This disc turns 60° clockwise against a lapped ceramic face and switches six 0.5 mm holes. Angles run clockwise from the top. Clockwise is as seen from the shaft.

- Holes: on a 4.6 mm circle, every 60° from 0°, inside a 6.8 mm land. A seventh, also 0.5 mm, at 270°, is fed from the one at 240° behind the ceramic and keeps the flow open in mid-turn.
- At the start it joins 240° to 300° and 120° to 180°, and the needle faces 0°.
- Shaft end and ceramic are 4 mm apart, pressed together with 2 kN. Housing bore is 18 mm.
- Drive: four 2 mm shaft pins, 3 mm long, radius 5 mm, from 45° every 90°.
- A 0.72 mm needle passes through to the ceramic. A PTFE sleeve, 1.67 x 2.5 mm with a 118° nose, seals it and ends 0.25 mm from the ceramic. A 1.59 mm tube presses on the sleeve from the shaft side.
- 34 MPa; water, methanol, acetonitrile, pH 3 to 8.
- Replaced yearly, so it must be cheap.
- 3,000 a year.

The seal must be softer than the ceramic yet hold its shape under 2 kN. Grooves and holes leave about 29 mm² of the 36.3 mm² land, so that is about 69 MPa. Crystalline PET-P yields at about 90 MPa, suits these liquids and costs far less than PEEK or polyimide, which matters in a part that is replaced. It will wear sooner than polyimide. The 90 MPa is a short-term figure and the load stands all year, so the disc will also creep. A trial under load must still show that the grooves stay open and the face tight.

Two 60° arcs, 1 mm wide and 0.5 mm deep, join the holes. That leaves 1.3 mm of sealing face between their nearest ends and 0.6 mm outside them on the land. After the turn the seventh hole lies midway between two ends, 0.44 mm from each. Pump and column are then joined through the loop, so little pressure drives a leak there.

The needle's way is a 1.65 mm seat with a 118° floor, which wedges the sleeve's nose on the needle. Only a 0.75 mm hole, 0.25 mm long, goes on to the ceramic, so little sample is stranded. The seat's mouth is coned to lead the tube in.

The pin holes are blind, 3.3 mm deep, and leave the sealing side whole. A notch marks the side opposite the needle. The disc is 17 mm across, turned, drilled and milled, then lapped last.

The model, in OpenSCAD:

```openscad
// Rotor seal: shaft side at z = 0, sealing side up; angles run from +X, clockwise as seen from the shaft.

$fn = 96;
eps = 0.01;

EDGE = 0.3;
TRAVEL = 60;
PORT_R = 2.3;
function port(n) = (n + 2) % 6 * TRAVEL;  // the ceramic's holes, anticlockwise as seen from its side: 1 and 4 loop, 2 pump, 3 column, 5 and 6 vents
GROOVES = [port(2), port(6)];  // where they start: before the turn they join 2 to 3 and 6 to 1
GROOVE_W = 1;  // as wide as the smallest cutter
GROOVE_DEPTH = 0.5;
ROTOR_D = 17;
ROTOR_L = 4;
NOTCH_AT = 180;  // marks the side opposite the needle hole
NOTCH_D = 2;
PIN_HOLE = 2.05;
SEAL_PIN_R = 5;
SEAL_PINS = [45, 135, 225, 315];
SEAL_PIN_DEPTH = 3.3;
TUBE_HOLE = 1.65;
FUNNEL = 60;
SEAT_CONE = 118;  // the seat's floor wedges the PTFE sleeve's nose on the needle
SEAT_MOUTH = 2.1;
TIP_HOLE = 0.75;  // beyond the sleeve, 9 nanolitres stand round the needle
TIP_HOLE_L = 0.25;

function polar(radius, angle) = radius * [cos(angle), sin(angle)];

WAY = [[PORT_R, 0]];

function cone_depth(wide, narrow, angle) = (wide - narrow) / 2 / tan(angle / 2);

// Points along an arc, without its last one, so that arcs can be chained.
function arc(radius, from, to, centre = [0, 0], steps = 48) =
    [for (i = [0 : steps - 1]) centre + polar(radius, from + (to - from) * i / steps)];

// An arc-shaped slot with round ends, cut down from the rotor's top face.
module groove(start) {
    end = start + TRAVEL;
    translate([0, 0, ROTOR_L - GROOVE_DEPTH])
        linear_extrude(GROOVE_DEPTH + eps)
            polygon(concat(
                arc(PORT_R + GROOVE_W / 2, start, end),
                arc(GROOVE_W / 2, end, end + 180, polar(PORT_R, end)),
                arc(PORT_R - GROOVE_W / 2, end, start),
                arc(GROOVE_W / 2, start + 180, start + 360, polar(PORT_R, start))
            ));
}

floor = ROTOR_L - TIP_HOLE_L;

module seat() {
    rotate_extrude()
        polygon([
            [0, -eps],
            [SEAT_MOUTH / 2, -eps],
            [SEAT_MOUTH / 2, 0],
            [TUBE_HOLE / 2, cone_depth(SEAT_MOUTH, TUBE_HOLE, FUNNEL)],
            [TUBE_HOLE / 2, floor - cone_depth(TUBE_HOLE, TIP_HOLE, SEAT_CONE)],
            [TIP_HOLE / 2, floor],
            [TIP_HOLE / 2, ROTOR_L + eps],
            [0, ROTOR_L + eps],
        ]);
}

module rotor() {
    rotate_extrude($fn = 192)
        polygon([
            [0, 0],
            [ROTOR_D / 2 - EDGE, 0],
            [ROTOR_D / 2, EDGE],
            [ROTOR_D / 2, ROTOR_L - EDGE],
            [ROTOR_D / 2 - EDGE, ROTOR_L],
            [0, ROTOR_L],
        ]);
}

module pin_holes() {
    for (angle = SEAL_PINS)
        translate(concat(polar(SEAL_PIN_R, angle), -eps))
            cylinder(d = PIN_HOLE, h = SEAL_PIN_DEPTH + eps);
}

module notch() {
    translate(concat(polar(ROTOR_D / 2, NOTCH_AT), -eps))
        cylinder(d = NOTCH_D, h = ROTOR_L + 2 * eps);
}

module seal() {
    difference() {
        rotor();
        for (start = GROOVES)
            groove(start);
        pin_holes();
        notch();
        for (at = WAY)
            translate(at)
                seat();
    }
}

seal();
```
